A flat cabinet door has a sawn board core, 579 wide, 599.5 high and 16 mm thick, whose two upright edges need a covering that stands up to hands, knocks and a damp cloth. Shut, the core's edge is 3.5 mm from a fixed side panel, and the swing takes about 1.5 mm of that; the finished gap should look narrow but never close. The top and bottom edges already carry strips 1 mm thick that end level with the core's upright edges, and their cut ends must not show. At two a door, 6,000 are needed a year.

ABS strip from the roll, cut to length and glued on with hot melt, suits a straight edge like this and resists water and knocks. I choose 1 mm. It leaves a gap of 2.5 mm with the door shut and about 1 mm at the closest point of the swing.

The strip is 16 mm wide, like the board. Its length is 601.5 mm: the core's 599.5 plus 1 mm at each end, so that it covers the ends of the top and bottom strips.

Both long edges of the show face are rounded to 0.5 mm. Hands grip the free edge to swing the door, and a rounding on the faced board itself would bare its core. The rounding takes half the strip's thickness and never reaches the core.

CAD program (OpenSCAD, mm):

```openscad
// Long door band.

$fn = 96;

// ABS edge band on every sawn edge that shows
BAND = 1;
EASE = 0.5;
GLIDE = 20;
DOOR = 16;
JOINT_Z = 622;
JOINT_GAP = 1;
LOWER_TALL = JOINT_Z - JOINT_GAP / 2 - GLIDE;

length = LOWER_TALL;
board = DOOR;

// Cross-section with both upper corners eased
module band_profile() {
    hull() {
        translate([-board / 2, -BAND])
            square([board, BAND - EASE]);
        for (side = [-1, 1])
            translate([side * (board / 2 - EASE), -EASE])
                circle(r = EASE);
    }
}

rotate([90, 0, 90])
    linear_extrude(height = length, center = true)
        band_profile();
```
